A powered walking exoskeleton has a backpack chassis, and its lower end needs a firm backing for a soft flap behind the wearer's sacrum. Heights are from the hip axis, widths from the midline.

1. Mount on the chassis's flat front face, 140 mm wide, which ends at height −18. It has M4 threads at ±61 mm, heights 34 and 58.
2. Cover the front of a housing that hangs below the chassis to height −66, its front edge 0.3 mm behind the mounting face.
3. Back a glued fabric flap, 332 mm wide, between heights −46 and 27. Screw heads must not lie under it.
4. Stay below height 72, where another plate begins.
5. Take 200 N of rearward push spread over the flap.
6. Resist sweat and disinfectant.
7. 100 a year.

This is a flat backing plate with a light load, so I cut it from 3 mm phenolic laminate. It needs no coating against sweat, and a flat outline needs no tooling.

The plate is 140 mm wide at the top, like the chassis, and widens to about 178 mm near the bottom to back more of the wide flap. A 40 mm radius blends the two. It runs from height 68, 4 mm short of the plate above, down to −68, which covers the housing.

Four 4.5 mm holes take the M4 screws. They all lie above the flap's top edge, and a 7.6 mm head at height 34 still clears it by 3 mm.

Below the chassis the plate is a cantilever. About 38 percent of the push lands there, 77 N at 14 mm, or 1.1 Nm. On a section 150 mm wide and 3 mm thick that is 5 MPa, so stiffness to the touch decides the thickness, not strength.

The part in OpenSCAD (millimetres):

```openscad
// Sacral plate.

$fn = 96;

FRONT = -126;
THICKNESS = 3;
SCREW_D = 4.5;

function pairs(spots) = [for (s = spots, k = [1, -1]) [k * s[0], s[1]]];

function symmetric(half) = concat(
    half,
    [for (i = [len(half) - 1 : -1 : 0]) [-half[i][0], half[i][1], half[i][2]]]
);

SACRAL_SCREWS = pairs([[61, 34], [61, 58]]);

function xy(c) = [c[0], c[1]];
function unit(v) = v / norm(v);

// The arc of radius r that rounds corner b, between its neighbours a and c.
function arc(a, b, c, r, steps = 24) =
    let (
        u = unit(a - b),
        w = unit(c - b),
        half = acos(u * w) / 2,
        centre = b + unit(u + w) * r / sin(half),
        start = b + u * r / tan(half) - centre,
        from = atan2(start[1], start[0]),
        sweep = -sign(cross(u, w)) * (180 - 2 * half)
    )
    [for (i = [0 : steps])
        let (angle = from + sweep * i / steps)
        centre + r * [cos(angle), sin(angle)]];

// A closed profile through corners [u, v, radius].
module outline(corners) {
    n = len(corners);
    polygon([
        for (k = [0 : n - 1])
            each arc(xy(corners[(k + n - 1) % n]), xy(corners[k]),
                     xy(corners[(k + 1) % n]), corners[k][2])
    ]);
}

translate([FRONT, 0, 0])
    rotate([90, 0, 90])
        linear_extrude(height = THICKNESS)
            difference() {
                outline(symmetric([[94, -68, 12], [70, 0, 40], [70, 68, 6]]));
                for (s = SACRAL_SCREWS)
                    translate(s) circle(d = SCREW_D);
            }
```
